On a cryopump's base, one port serves both the roughing pump and the nitrogen purge. This part stands on that port and joins the two lines to it. Heights are from the base's upper face.

- Port: 17.2 mm hole; a 17.2 x 1.78 mm O-ring in a pocket 22 mm across and 1.4 mm deep; four M4 tapped holes on a 31 mm circle, at 45 degrees to the branch.
- Roughing branch: tube 15.9 mm outside, 12.7 mm bore, pointing away from the pump's axis at 44 mm height. Its end lies 8 mm from the port's axis.
- Purge tube: 6.35 mm outside, on the port's axis, entering from above. It runs down through a 10 mm hole in a cold shield 161 mm below the base and must not touch it.
- Room: a wall 26 mm from the port's axis towards the pump; the base's flat ends 23.1 mm the other way.
- Vacuum tight, up to 70 °C.
- Yearly need: 600.

Gas must leave round the purge tube without being throttled. A 14 mm bore leaves 154 - 32 = 122 mm² round the tube, close to the branch's 127 mm².

The riser is turned from 304 bar, which welds to both tubes, and the branch's socket is milled in its side. The outside is 23 mm. The 16 mm socket has its floor 8 mm from the axis, so under 22.6 mm outside it would break open at its sides. Much over 23 mm would foul the M4 heads, which clear it by 0.5 mm.

The foot is a 41 mm disc, 5 mm thick, with a 17.1 mm spigot that centres it inside the O-ring.

A 6 mm roof, 66 mm up, holds the purge tube in a 6.4 mm hole. That fit alone could let the tube lean 0.05 / 6 x 224 = 1.9 mm at the shield, where 1.8 mm is free, so the tube is set square before it is welded.

The model, in build123d:

```python
"""Roughing riser."""

from math import cos, radians, sin
from build123d import *

M3, M4, M5, M6 = (3, 0.5), (4, 0.7), (5, 0.8), (6, 1)
CLEAR = {M3: 3.4, M4: 4.5, M5: 5.5, M6: 6.6}
SNUG = 0.05
SLIP = 0.1
EDGE = 0.5
PORT_D, PORT_T, PORT_PCD, PORT_HOLE, PORT_PILOT = 41, 5, 31, 17.2, 4
RISER_D, RISER_H, RISER_BORE, RISER_ROOF = 23, 66, 14, 6
BRANCH_D = 15.9
BRANCH_BORE = 12.7
BRANCH_UP = 44
BRANCH_SEAT = 8
PURGE_D = 6.35


def polar(radius, angle):
    return radius * cos(radians(angle)), radius * sin(radians(angle))


def circle(pcd, count, start=0, at=(0, 0)):
    """Places on a bolt circle."""
    return [(at[0] + x, at[1] + y) for x, y in (polar(pcd / 2, start + 360 * k / count) for k in range(count))]


CENTRE = [(0, 0)]
PORT_HOLES = circle(PORT_PCD, 4, 45)


def turned(*steps, z=0, mode=Mode.ADD):
    """Round steps along +z, each (diameter, length) or a cone (diameter, end diameter, length)."""
    points = [(0, z)]
    for *diameters, length in steps:
        points += [(diameters[0] / 2, z), (diameters[-1] / 2, z + length)]
        z += length
    with BuildSketch(Plane.XZ) as half:
        Polygon(*dict.fromkeys(points), (0, z), align=None)
    revolve(half.sketch, Axis.Z, mode=mode)


def led_in(d, length, edge=EDGE):
    """A step that starts with a chamfer."""
    return (d - 2 * edge, d, edge), (d, length - edge)


def led_out(d, length, edge=EDGE):
    """A step that ends in a chamfer."""
    return (d, length - edge), (d, d - 2 * edge, edge)


def holes(face, places, *steps):
    """Stepped holes into a face, each step (diameter, depth from the face)."""
    with Locations(*[face.location * Pos(*place) for place in places]):
        for d, depth in steps:
            Cylinder(d / 2, depth, align=(Align.CENTER, Align.CENTER, Align.MAX), mode=Mode.SUBTRACT)


def top(z):
    return Plane.XY.offset(z)


def under(z):
    """A face that looks down: its y runs against the piece's."""
    return Plane((0, 0, z), (1, 0, 0), (0, 0, -1))


def flank(radius, angle, z):
    """A face that looks outward from the z axis."""
    return Plane((*polar(radius, angle), z), (0, 0, 1), (*polar(1, angle), 0))


with BuildPart() as p:
    turned(*led_in(PORT_HOLE - SLIP, PORT_PILOT), *led_out(PORT_D, PORT_T), *led_out(RISER_D, RISER_H - PORT_T, 2), z=-PORT_PILOT)
    holes(under(-PORT_PILOT), CENTRE, (RISER_BORE, PORT_PILOT + RISER_H - RISER_ROOF))
    holes(top(RISER_H), CENTRE, (PURGE_D + SNUG, RISER_ROOF))
    holes(flank(RISER_D / 2, 90, BRANCH_UP), CENTRE, (BRANCH_D + SLIP, RISER_D / 2 - BRANCH_SEAT), (BRANCH_BORE, RISER_D / 2))
    holes(top(PORT_T), PORT_HOLES, (CLEAR[M4], PORT_T))

result = p.part
```
